The base of a turbomolecular pump closes its vacuum from below and carries spindle, motor and connections. Sizes are in mm, heights from the bench, with 2 mm feet beneath.

- Bearing tower, seated at height 70: spigot 45.96 across and 3 long, three M4x40 screws on a 56 circle, 12 exhaust duct 22.5 right and 22 forward of the axis.
- Drag stator round it: 110.9 across.
- Motor core: 46.064 to 46.08 across, at 43 to 57, tight up to 80 °C.
- Housing: bore 122, rim at 68, six M5x40 screws on a 131 circle.
- In front: KF 16 backing flange, whose clamp takes three M4 screws on a 42 circle; 15-pin D-sub; M5 purge valve feeding the motor room. The outlet must not stand out.
- Exhaust bypasses the motor room.
- Cover beneath: 85 across, 3 thick.
- Footprint 180 x 180. 1,500 a year.

The base must hold a warm motor and keep exhaust and purge gas apart. It is turned from 6061 bar, then milled and drilled.

One 46 mm bore takes both the motor core and the tower's spigot, so they share an axis. Made to 46.000 to 46.025 mm, it grips the core by at least 0.039 mm. Warming by 60 °C takes (23.6 − 12) × 10⁻⁶ × 46 × 60 = 0.032 mm of that, which leaves 0.007 mm.

The front is cut to look down by 25°. The KF 16 seat lies at the floor of a socket 32 mm across and 10 mm deep, which shelters it. From there a 15 mm drilling slopes up to the 12 mm duct, which passes the core's bore with about 2.5 mm of wall. Purge gas takes two straight 3 mm drillings that meet, and enters above the core.

The spigot that enters the housing has a groove that leaves 1.9 mm for a 2.5 mm O-ring, a squeeze of 24%.

The part in build123d (millimetres):

```python
"""Base."""

from collections import namedtuple
from math import cos, radians, sin, sqrt
from build123d import *

UP = (Align.CENTER, Align.CENTER, Align.MIN)
DOWN = (Align.CENTER, Align.CENTER, Align.MAX)
FLIP = Rot(180, 0, 0)
EDGE = 0.5  # chamfer on turned edges
PLAY = 0.04  # off the radius of what slips into a bore
Screw = namedtuple("Screw", "d pitch core clear head key")
M3 = Screw(3, 0.5, 2.5, 3.4, 5.5, 2.5)
M4 = Screw(4, 0.7, 3.3, 4.5, 7, 3)
M5 = Screw(5, 0.8, 4.2, 5.5, 8.5, 4)
RUN_OUT = 2  # drilled beyond a blind thread
BASE_Z, LEDGE_Z = 2, 60
FOOT_R, LEDGE_R, SPIGOT_R = 80, 72, 61
BOLT_R, BOLT_ANGLES = 65.5, (-165, -95, -65, 65, 95, 165)
BOLT_Z = 38
BOLT_WELL_D = 10
BOLT_TAP = 12
MOUNTS = [(x, y) for x in (-48, 48) for y in (-15, 15)]  # M5 in the underside, for a water plate, air cooler or bracket
FLAT_Y, FLAT_TILT = -48, 25
FLAT = Plane(Pos(0, FLAT_Y, BASE_Z) * Rot(90 + FLAT_TILT, 0, 0))
OUTLET, SOCKET_D, SOCKET_DEPTH = (22.5, 21.5), 32, 10
KF_D, KF_DEPTH, OUTLET_D = 17.2, 2.5, 15  # seat of a KF 16 centring ring, ISO 2861
CLAMP_R, CLAMP_SINK = 21, 6
OUTLET_DEPTH, CLAMP_TAP = 40, 10
PURGE = (-21.5, 43.5)
BALL_Y = -sqrt(SPIGOT_R**2 - PURGE[0] ** 2)
BALL_Z = 63.5
BALL_PILOT, BALL_SEAT_D, BALL_SEAT_DEPTH = 4.8, 4.97, 5
PLUG_SEAT_D = 7
PLUG_SEAT_DEPTH = 0.75
PURGE_D, PURGE_TAP, PURGE_END_Y = 3, 9, -5
PURGE_DEPTH = (BALL_Z - FLAT.from_local_coords(PURGE).Z) / sin(radians(FLAT_TILT))
DSUB_X = -26.5
DSUB_Z = 20.5
POST_PITCH = 33.3
POCKET_X, POCKET_W, POCKET_Z, POCKET_CORNER = -27.5, 46.5, 28, 5
POCKET_Y = -44.5
POST_TAP = 7
FEED_X, FEED_Z, FEED_D, FEED_DEPTH = -24, 14, 12, 31
FEED_SCREWS = 22
FEED_SEAT_D = 16.2
FEED_SEAT_DEPTH = 1.15
COVER_Z, ROOM_Z, WELL_Z, CORE_Z, DECK_Z, SPIGOT_Z = 5.2, 25, 41, 43, 70, 80
ROOM_R, CORE_R, TOWER_BOLT_R, WELL_D = 32.5, 23, 28, 8
DUCT, DUCT_D, DUCT_Z = (OUTLET[0], -22), 12, 38
SEAL_Z, GROOVE_W, GROOVE_DEPTH = 75, 3.15, 1.9  # for 2.5 cord
COVER_R = 42.5
COVER_SEAL_R = 35.2
COVER_SEAL_DEPTH = 1.55
COVER_BOLT_R = 38.2
COVER_TAP = 8.5
STACK_R = 55.5
PROBE = (0, TOWER_BOLT_R)
PROBE_HOLE = 4.1
BASE = ([(FOOT_R - EDGE, BASE_Z), (FOOT_R, BASE_Z + EDGE), (LEDGE_R, LEDGE_Z - EDGE), (LEDGE_R - EDGE, LEDGE_Z), (SPIGOT_R - PLAY, LEDGE_Z),
         (SPIGOT_R - PLAY, SPIGOT_Z - 1), (SPIGOT_R - EDGE, SPIGOT_Z)],
        [(COVER_R + 0.25, BASE_Z), (COVER_R + 0.25, COVER_Z), (COVER_SEAL_R, COVER_Z), (COVER_SEAL_R, COVER_Z + COVER_SEAL_DEPTH),
         (ROOM_R, COVER_Z + COVER_SEAL_DEPTH), (ROOM_R, ROOM_Z), (CORE_R - 2, ROOM_Z), (CORE_R - 2, CORE_Z), (CORE_R, CORE_Z), (CORE_R, DECK_Z - EDGE),
         (CORE_R + EDGE, DECK_Z), (STACK_R, DECK_Z), (STACK_R, SPIGOT_Z - EDGE), (STACK_R + EDGE, SPIGOT_Z)])


def turned(outside, inside):
    with BuildPart() as p:
        with BuildSketch(Plane.XZ):
            Polygon(*outside, *(inside[::-1] or [(0, outside[-1][1]), (0, outside[0][1])]), align=None)
        revolve(axis=Axis.Z)
    return p.part


def ring(r0, r1, z0, z1):
    return turned([(r1, z0), (r1, z1)], [(r0, z0), (r0, z1)])


def groove(r0, r1, z):
    return ring(r0, r1, z - GROOVE_W / 2, z + GROOVE_W / 2)


def drilled(d, depth, tap=0, tap_depth=0, sink=0):
    """A blind hole down from z = 0, with the drill's point, a thread and a countersink."""
    wall = [(0, -depth - 0.3 * d), (d / 2, -depth)]
    if tap:
        wall += [(d / 2, -tap_depth), (tap / 2, -tap_depth)]
    r = wall[-1][0]
    return turned(wall + ([(r, r - sink / 2), (sink / 2, 0)] if sink else [(r, 0)]), [(0, 0)])


def tapped(screw, depth, sink=0):
    return drilled(screw.core, depth + RUN_OUT, screw.d, depth, sink)


def around(r, count, start=0):
    return [(r * cos(radians(start + 360 * k / count)), r * sin(radians(start + 360 * k / count))) for k in range(count)]


BOLTS = [(BOLT_R * sin(radians(a)), -BOLT_R * cos(radians(a))) for a in BOLT_ANGLES]
COVER_BOLTS, TOWER_BOLTS = around(COVER_BOLT_R, 4), around(TOWER_BOLT_R, 3)
CLAMP_BOLTS = around(CLAMP_R, 3, 90)
CLAMP_HOLES = [(OUTLET[0] + x, OUTLET[1] + y) for x, y in CLAMP_BOLTS]
WALL = Plane.XZ.offset(-POCKET_Y)  # back of the connector pocket
POSTS = [(DSUB_X + s * POST_PITCH / 2, DSUB_Z) for s in (-1, 1)]
FEED_BOLTS = [(FEED_X + s * FEED_SCREWS / 2, FEED_Z) for s in (-1, 1)]

with BuildPart() as p:
    add(turned(*BASE))
    add(groove(SPIGOT_R - GROOVE_DEPTH, SPIGOT_R, SEAL_Z), mode=Mode.SUBTRACT)
    split(bisect_by=FLAT, keep=Keep.BOTTOM)
    # Outlet socket and purge port
    with Locations(FLAT * Pos(*OUTLET)):
        Cylinder(SOCKET_D / 2, SOCKET_DEPTH, align=DOWN, mode=Mode.SUBTRACT)
        Cone(SOCKET_D / 2, SOCKET_D / 2 + EDGE, EDGE, align=DOWN, mode=Mode.SUBTRACT)
        Cylinder(KF_D / 2, SOCKET_DEPTH + KF_DEPTH, align=DOWN, mode=Mode.SUBTRACT)
        add(drilled(OUTLET_D, OUTLET_DEPTH), mode=Mode.SUBTRACT)
    with Locations(FLAT), Locations(*CLAMP_HOLES):
        add(tapped(M4, CLAMP_TAP, CLAMP_SINK), mode=Mode.SUBTRACT)
    with Locations(FLAT * Pos(*PURGE)):
        Cylinder(PLUG_SEAT_D / 2, PLUG_SEAT_DEPTH, align=DOWN, mode=Mode.SUBTRACT)
        add([tapped(M5, PURGE_TAP), drilled(PURGE_D, PURGE_DEPTH)], mode=Mode.SUBTRACT)
    with Locations(Plane.XZ.offset(2 - BALL_Y) * Pos(PURGE[0], BALL_Z)):
        add([drilled(BALL_PILOT, BALL_SEAT_DEPTH + 3, BALL_SEAT_D, BALL_SEAT_DEPTH + 2), drilled(PURGE_D, PURGE_END_Y - BALL_Y + 2)], mode=Mode.SUBTRACT)
    # Connector pocket, and behind it the feedthrough's seat
    with BuildSketch(WALL), Locations((POCKET_X, 0)):
        RectangleRounded(POCKET_W, 2 * POCKET_Z, POCKET_CORNER)
    extrude(amount=FOOT_R, mode=Mode.SUBTRACT)
    with Locations(WALL * Pos(FEED_X, FEED_Z)):
        Cylinder(FEED_SEAT_D / 2, FEED_SEAT_DEPTH, align=DOWN, mode=Mode.SUBTRACT)
        add(drilled(FEED_D, FEED_DEPTH), mode=Mode.SUBTRACT)
    with Locations(WALL), Locations(*POSTS, *FEED_BOLTS):
        add(tapped(M3, POST_TAP), mode=Mode.SUBTRACT)
    # Screw holes, exhaust duct and the sensor's hole
    with Locations(*BOLTS):
        Cylinder(BOLT_WELL_D / 2, BOLT_Z, align=UP, mode=Mode.SUBTRACT)
        Cylinder(M5.clear / 2, LEDGE_Z, align=UP, mode=Mode.SUBTRACT)
    for places, d in ((TOWER_BOLTS, M4.clear), ([PROBE], PROBE_HOLE)):
        with Locations(*places):
            Cylinder(WELL_D / 2, WELL_Z, align=UP, mode=Mode.SUBTRACT)
            Cylinder(d / 2, DECK_Z, align=UP, mode=Mode.SUBTRACT)
    with Locations((*DUCT, DECK_Z)):
        add(drilled(DUCT_D, DECK_Z - DUCT_Z), mode=Mode.SUBTRACT)
    with Locations(*[Pos(x, y, BASE_Z) * FLIP for x, y in MOUNTS]):
        add(tapped(M5, BOLT_TAP), mode=Mode.SUBTRACT)
    with Locations(*[Pos(x, y, COVER_Z) * FLIP for x, y in COVER_BOLTS]):
        add(tapped(M3, COVER_TAP), mode=Mode.SUBTRACT)

result = p.part
```
